Four hoses and the motor cable of a wafer grinder's wheel spindle come up out of a drag chain on the moving head and have to turn forward to the spindle, and an arm is needed to hold them after that turn. Its datum is the line of two M5 threads, 40 mm apart, in the upright front face of a steel bracket: the lines rise 21 mm behind this face, bend at about 70 mm radius and run forward through a twin clamp, 56 mm across and 20 mm long, whose seat is 95 mm up and whose single M5 screw stands 95 mm in front, with the lines' centres 15 mm above the seat. Arm and lines move together, the load is at most 10 N, the place is dry, and 40 arms a year are needed.

A square bracket would be simplest, but its corner would stand in the lines. With a 70 mm bend they cross the plane of the mounting face about 90 mm up, below the clamp's seat at 95 mm. So the arm leaves the face at 30 mm, slants forward at 45° under the bend, and levels out 65 mm in front.

It is one strip of S235, laser-cut, bent twice and zinc-plated. The width of 64 mm carries the 56 mm clamp with 4 mm to spare at each end, and the level end runs 5 mm past the clamp.

The thread decides the thickness: 4 mm gives the clamp's M5 screw five pitches, so no nut has to be held underneath. Strength is ample. At the two screw holes, 10 N x 95 mm on the remaining 53 x 4 mm makes about 7 MPa.

The part in CadQuery (millimetres):

```python
"""Hose arm. Carries the spindle's hoses and motor cable from the feed chain toward their ports; it slants under their bend."""

import math

import cadquery as cq

CLEAR = {3: 3.4, 4: 4.5, 5: 5.5, 6: 6.6, 8: 9, 10: 11, 12: 13.5, 16: 17.5}
HOSE_ARM_T = 4
HOSE_ARM_W = 64
HOSE_ARM_H = 95
HOSE_ARM_L = 110
HOSE_ARM_SCREWS = [(-20, 0), (20, 0)]
HOSE_ARM_CLAMP = (0, 15 - HOSE_ARM_L, HOSE_ARM_H)

slant = 65
miter = HOSE_ARM_T * math.tan(math.radians(45 / 2))

# corners of the strip's outer face and of its back, as (y, z)
face = [(0, -15), (0, HOSE_ARM_H - slant), (-slant, HOSE_ARM_H), (-HOSE_ARM_L, HOSE_ARM_H)]
back = [
    (-HOSE_ARM_T, -15),
    (-HOSE_ARM_T, HOSE_ARM_H - slant - miter),
    (-slant - miter, HOSE_ARM_H - HOSE_ARM_T),
    (-HOSE_ARM_L, HOSE_ARM_H - HOSE_ARM_T),
]


def bends(corners):
    """The two edges across the strip where it bends."""
    lower, upper = corners[1:3]
    return cq.selectors.NearestToPointSelector((0, *lower)) + cq.selectors.NearestToPointSelector((0, *upper))


arm = (
    cq.Workplane("YZ")
    .polyline(face + back[::-1])
    .close()
    .extrude(HOSE_ARM_W / 2, both=True)
    .edges("|X")
    .edges(bends(back))
    .fillet(HOSE_ARM_T)
    .edges("|X")
    .edges(bends(face))
    .fillet(2 * HOSE_ARM_T)
)

# screw holes in the upright flange
arm = arm.cut(
    cq.Workplane("XZ").pushPoints(HOSE_ARM_SCREWS).circle(CLEAR[5] / 2).extrude(HOSE_ARM_T)
)

# M5 thread for the clamp, through the top flange
arm = arm.cut(cq.Workplane("XY", origin=HOSE_ARM_CLAMP).circle(5 / 2).extrude(-HOSE_ARM_T))

result = arm
```
